12,000 a year are needed of a small lever that turns an aeroplane's control surfaces. It is glued to a foam surface, and a pushrod's clevis snaps on to it.

Origin on the hinge line, at the foam's face; u runs aft, w into the foam, in mm.
- The clevis pin is 1.2 across and must sit at u = 1, w = −13. The clevis takes a plate of up to 1.7 thick and is 5.5 deep from its pin.
- The foam offers a flat place from u = 5 to 25, 18 wide. A hinge film covers it up to u = 6.
- The foam has a slot from u = 8.9 to 16.1, 1.6 wide and 2.7 deep, to locate the lever.
- The rod pushes and pulls with up to 7 N, the servo's stall.
- The surface swings up to 25° each way.
- One shape serves ailerons, elevator and rudder.

The glue in soft foam is the weak place, not the lever. So the lever stands on a wide base: 18 × 16 mm and 1.5 mm thick, from u = 7 to 25, just behind the film. On a base only 5.8 mm wide, the rod's moment of 7 N × 13 mm = 91 N mm would load the glue with 0.3 MPa at the base's ends. That is too much for the foam: light EPP, of 20 to 30 g/l, tears at about 0.3 to 0.4 MPa and crushes at under 0.2 MPa, so at the servo's stall such a base could dent the foam or tear loose. The flat place has room for 16 mm, and the load falls to 0.11 MPa. At 1.5 mm thick, the base is stiff enough for its edges to bear too. Foam of 20 g/l gives way from about 0.08 MPa, so at stall it can still dent a little at the base's ends. The load then spreads over both halves of the base, at 91 N mm / (9 × 9 × 16 mm³) = 0.07 MPa, and the lever holds as long as the rod lies along the surface.

At full swing it doesn't. The rod leans 10° away from the foam at neutral, and the surface's 25° can bring that to 35°. About the base's middle, 15 mm behind the pin, its moment is then 7 N × (13 mm × cos 35° + 15 mm × sin 35°) = 135 N mm, and it also lifts or presses the base with 4 N. That makes 0.17 MPa at the ends and 0.11 MPa once it has spread, so foam of 20 g/l would give way. Foam of 30 g/l gives way only from about 0.13 MPa: it dents a little at the ends and then holds. So 30 g/l is asked of the designer of the ailerons, elevator and rudder.

The blade is 1.5 mm thick and fits the clevis with 0.2 mm to spare. It widens from an eye of 2.4 mm radius to 15 mm at the base. Beside the 1.35 mm hole, 5 mm² carries 7 N at about 1.4 MPa.

A spigot from u = 9 to 16, 2.5 mm deep, drops into the foam's slot. It sets the lever's place. It can't take the rod's push along the surface by itself, since 7 N on its end of 1.5 × 2.5 mm is 1.9 MPa, which crushes the foam. The glue under the base takes that push, at 7 N / (18 × 16 mm²) = 0.02 MPa.

It is injection-moulded in PA6, which is tough and slides well on the pin. The blade's middle plane is the parting, so two plain mould halves suffice. The base reaches 8 mm into each half, so it has 1° of draft from the parting. That lifts its sole 0.14 mm off the foam at the sides, which the glue fills. It is symmetrical and serves either side.

The model, in build123d:

```python
"""Horn. x is u and y is w, from the hinge line."""

from build123d import *

HORN_HOLE, HORN_T, HORN_R, HORN_BASE, HORN_SPIGOT = (1, -13), 1.5, 2.4, (7, 25, 16, 1.5), (9, 16, 2.5)
WIRE_HOLE = 1.35
DRAFT = 1


def rect(x0, x1, y0, y1):
    return [(x0, y0), (x1, y0), (x1, y1), (x0, y1)]


u0, u1, width, thick = HORN_BASE
with BuildPart() as horn:
    with BuildSketch():
        with BuildLine() as corners:
            CenterArc(HORN_HOLE, HORN_R, 0, 360)
            Line((u0 + 1, 0.1 - thick), (u1 - 2, 0.1 - thick))  # blade and spigot sink 0.1 into the base, whose faces slope
        make_hull(corners.edges())
        Polygon(*rect(*HORN_SPIGOT[:2], -0.1, HORN_SPIGOT[2]), align=None)
        with Locations(HORN_HOLE):
            Circle(WIRE_HOLE / 2, mode=Mode.SUBTRACT)
    extrude(amount=HORN_T / 2, both=True)
    with BuildSketch():  # the base narrows from the parting
        Polygon(*rect(u0, u1, -thick, 0), align=None)
    extrude(amount=width / 2, both=True, taper=DRAFT)

result = horn.part
```
